- For a child's fingertip, 12 mm across. It pushes the eye end of a 0.8 mm needle without letting it slip off.
- When not in use it stands mouth down in a round well, 14.6 mm across at its floor, in the base of a desk figure.
- Three upright spring fingers in the well hold it from inside. Measured from the well's floor, their tips are 7.5 mm up and lie on a circle of 11.6 mm; their roots lie on 11.7 mm. Each can spring in about 0.3 mm.
- It should lift off with about 2 N and not rattle.
- Parts of the figure pass 17 mm above the well's floor.
- Dry indoor use, handled often.
- 30,000 a year.

One shape has to fit a finger and grip three springs. I mould it in ABS as a plain tapered cup with 1 mm walls: 14 mm outside at the mouth, so 12 mm inside, and 13 mm high, which stays under the parts that pass above.

The sides taper 3.5°. At the mouth the bore clears the roots of the spring fingers. At 7.5 mm up it has narrowed to about 11.1 mm, so each tip is pressed in by about 0.25 mm. The taper's slope of 0.06 is well below plastic friction, so the springs don't push the thimble off. The same taper frees it from the mould.

The crown is rounded and 1.3 mm thick. A dish 0.3 mm deep in its middle catches the needle's eye and still leaves 1 mm of plastic.

The part in FreeCAD (millimetres):

```python
"""Thimble."""

from math import cos, radians, sin, tan

import FreeCAD as App
import Part
from FreeCAD import Vector

THIMBLE_D = 14
THIMBLE_HIGH = 13
THIMBLE_WALL = 1
THIMBLE_TAPER = 3.5


def lean(depth, angle):
    return abs(depth) * tan(radians(angle))


def spun(profile):
    """A closed wire of (radius, z), revolved about z."""
    return Part.Face(profile).revolve(Vector(0, 0, 0), Vector(0, 0, 1), 360)


def pin(d, root, tip, draft=0.6):
    """A drafted boss or cored hole along z, d across at its tip."""
    points = [(0, root), (d / 2 + lean(tip - root, draft), root), (d / 2, tip), (0, tip), (0, root)]
    return spun(Part.makePolygon([Vector(r, 0, z) for r, z in points]))


def thimble_skin(inset=0.0):
    high = THIMBLE_HIGH - inset
    bottom_r = THIMBLE_D / 2 - inset
    top_r = bottom_r - lean(high, THIMBLE_TAPER)
    radius = 4.5 - inset

    # The corner arc runs from the tapered side to the flat top
    half = radians(90 + THIMBLE_TAPER) / 2
    centre = Vector(top_r - radius / tan(half), 0, high - radius)
    side, middle, top = [
        centre + Vector(radius * cos(a), 0, radius * sin(a))
        for a in (radians(THIMBLE_TAPER), half, radians(90))
    ]

    base = Vector(0, 0, 0)
    rim = Vector(bottom_r, 0, 0)
    crown = Vector(0, 0, high)
    return spun(Part.Wire([
        Part.makeLine(base, rim),
        Part.makeLine(rim, side),
        Part.Arc(side, middle, top).toShape(),
        Part.makeLine(top, crown),
        Part.makeLine(crown, base),
    ]))


result = thimble_skin()
result = result.cut(thimble_skin(THIMBLE_WALL).translated(Vector(0, 0, -0.3)))
result = result.cut(pin(1.6, THIMBLE_HIGH, THIMBLE_HIGH - 0.3, 70))  # a dish for the needle's eye

Part.show(result)
```
